Below a breaker's top flange a hose connection stands out from the side, under a cast cover. Design the guard that keeps rock off it from behind and below, and that props the flange's overhang.
- Datum: tool axis and underside of the foot; x forward, y outward, z up.
- The cover is centred at x 127 and at z 2042 or 2162, depending on the side of the breaker. It reaches 143 mm from its centre and out to y 395. The hose leaves forwards and down.
- Flange: underside at z 2353, edge at y 380. M36 bolts with 66 mm washers at y 340, x -290 and -100.
- Side plate, to weld to: outer face at y 286 above z 1869, sloping in to y 210 at z 1460.
- Nothing may pass y 450.
- Knocks from rock and trench walls; outdoors.
- 150 a year.

The guard must pass behind the cover and then under it, and leave the front free for the hose. One plate bent to an S does this without a joint: down from the flange at x -181, forward and down under the cover, then down again at x 160. It is 19.05 mm S355, laser cut and bent on the brake. The middle line's radius is 110 mm, over five times the thickness, so the plate bends without cracking.

The upper leg stands between the two flange bolts, with 38 mm to the nearer washer. The slope stays about 160 mm from the centre of the lower cover position, so the covers on both sides clear it.

The outer edge runs at y 395, level with the cover, so a flat trench wall meets the rib as well. It tapers to the flange's edge at the top and to a narrow toe at the bottom. The inner edge follows the sloping side plate with a gap for the weld of up to 3 mm at the middle of the rib's thickness. The edge is cut square, so the gap opens to 4.3 mm on the underside, where the slope meets the lower bend; there the fillet's leg must be larger by the gap.

CAD program (FreeCAD, mm):

```python
"""Far rib."""

import math

import FreeCAD as App
import Part
from FreeCAD import Vector

BOX_H = 2404
FLANGE_T = 50.8
FLANGE_W = 760
NECK_H = BOX_H - FLANGE_T
SIDE_T = 19.05
SIDE_Y = 210
CRANK = 76
CRANK_FROM = 1460
CRANK_TO = 1869
INNER_Y = SIDE_Y - SIDE_T
HEAD_Y = SIDE_Y + CRANK
BROW_H = 2299
RIB_R, RIB_Y, RIB_RUN = 110, 395, [(-181, NECK_H), (-181, 2052), (160, 1810), (160, 1644)]
RIB_HEEL, RIB_TOE = 378, 295


def inside_y(height):
    """Half the clear width between the side plates."""
    return INNER_Y + CRANK * min(max((height - CRANK_FROM) / (CRANK_TO - CRANK_FROM), 0), 1)


def rib_spine():
    """The edges of the bent plate's middle line, from the neck down."""
    points = [Vector(x, 0, h) for x, h in RIB_RUN]
    edges, begin = [], points[0]
    for before, corner, after in zip(points, points[1:], points[2:]):
        d_in = (corner - before).normalize()
        d_out = (after - corner).normalize()
        half = d_in.getAngle(d_out) / 2
        setback = RIB_R * math.tan(half)
        bend_from, bend_to = corner - d_in * setback, corner + d_out * setback
        bend_mid = corner + (d_out - d_in).normalize() * (RIB_R / math.cos(half) - RIB_R)
        edges.append(Part.LineSegment(begin, bend_from).toShape())
        edges.append(Part.Arc(bend_from, bend_mid, bend_to).toShape())
        begin = bend_to
    edges.append(Part.LineSegment(begin, points[-1]).toShape())
    return edges


neck, shoulder, slope, knee, foot = rib_spine()
across = Vector(0, 1, 0)
thickness = SIDE_T

# Heights of the lower knee, and the start of the crank along the slope
upper, lower, toe = slope.Vertexes[-1].Point.z, foot.Vertexes[0].Point.z, RIB_RUN[-1][1]
s_crank = slope.Length - (CRANK_TO - 8 - upper) * slope.Length / (slope.Vertexes[0].Point.z - upper)

root_upper, root_lower, root_toe = [
    inside_y(h) + SIDE_T + gap for h, gap in [(upper, 3), (lower, 1.5), (toe, 0.5)]
]


def flat_zone(edge, outline):
    """The plate along a straight edge, from (y, distance along the edge) points."""
    along = edge.tangentAt(edge.FirstParameter)
    normal = across.cross(along)
    origin = edge.Vertexes[0].Point - normal * (thickness / 2)
    points = [origin + across * y + along * s for y, s in outline]
    return Part.Face(Part.makePolygon(points + points[:1])).extrude(normal * thickness)


def bent_zone(edge, inner, outer):
    """A bend, with its inner and outer y running between the given pairs."""
    sections = []
    for k in range(7):
        u = k / 6
        y0 = inner[0] + (inner[1] - inner[0]) * u
        y1 = outer[0] + (outer[1] - outer[0]) * u
        param = edge.FirstParameter + (edge.LastParameter - edge.FirstParameter) * u
        middle = edge.valueAt(param)
        offset = across.cross(edge.tangentAt(param)) * (thickness / 2)
        corners = [
            middle + across * y0 - offset,
            middle + across * y1 - offset,
            middle + across * y1 + offset,
            middle + across * y0 + offset,
        ]
        sections.append(Part.makePolygon(corners + corners[:1]))
    return Part.makeLoft(sections, True, False, False, 8)


zones = [
    flat_zone(
        neck,
        [(HEAD_Y, 0), (HEAD_Y, neck.Length), (RIB_Y, neck.Length), (RIB_Y, NECK_H - BROW_H), (FLANGE_W / 2, 0)],
    ),
    bent_zone(shoulder, (HEAD_Y, HEAD_Y), (RIB_Y, RIB_Y)),
    flat_zone(
        slope,
        [(HEAD_Y, 0), (HEAD_Y, s_crank), (root_upper, slope.Length), (RIB_Y, slope.Length), (RIB_Y, 0)],
    ),
    bent_zone(knee, (root_upper, root_lower), (RIB_Y, RIB_HEEL)),
    flat_zone(foot, [(root_lower, 0), (root_toe, foot.Length), (RIB_TOE, foot.Length), (RIB_HEEL, 0)]),
]

result = zones[0].fuse(zones[1:])
Part.show(result)
```
